Two ball bearings on a rover's wheel axle must keep their distance when a lock nut clamps their inner rings. This part lies between them.

- Gap between the inner rings: 43 mm.
- Shaft: 17.01 mm at the bearing seats, 16.8 mm between them.
- Inner rings: 21.2 mm outside. Shields and outer rings must not be touched.
- Round the shaft sit a wave washer of 24 mm bore and two circlips, whose lugs reach in to 22 mm diameter. They stand still while this part turns at 5 rpm.
- An M17 x 1 nut applies the clamping force along the axis.
- The space is sealed against dust.
- 24 a year.

A plain sleeve does this job. The ends matter most: they set the bearings' distance and must be square, so it is turned from bar, 43 mm long.

The bore is 17.1 mm, which slides over the 17.01 mm seats. The outside is 20.4 mm. That keeps it 0.4 mm inside the inner rings' edge all round, off the shields, and leaves 0.8 mm to the circlips' lugs.

The wall is then 1.65 mm. After 0.3 mm chamfers, a ring about 1 mm wide remains at each end to carry the clamping force.

The sleeve carries only steady compression, and neither end turns against its bearing, so aluminium 6061-T6 serves. It is anodised.

The model, in FreeCAD:

```python
"""Bearing spacer."""

import FreeCAD as App
import Part
from FreeCAD import Vector

BEARING_W = 7
BEARING_Z = (5, 55)
SPACER_D = 20.4
SPACER_BORE = 17.1
SPACER_L = BEARING_Z[1] - BEARING_Z[0] - BEARING_W
CHAMFER = 0.3

spacer = Part.makeCylinder(SPACER_D / 2, SPACER_L)
spacer = spacer.cut(Part.makeCylinder(SPACER_BORE / 2, SPACER_L + 2, Vector(0, 0, -1)))

# both rims of the outside and of the bore
rims = [e for e in spacer.Edges if isinstance(e.Curve, Part.Circle)]
spacer = spacer.makeChamfer(CHAMFER, rims)

result = spacer
Part.show(result)
```
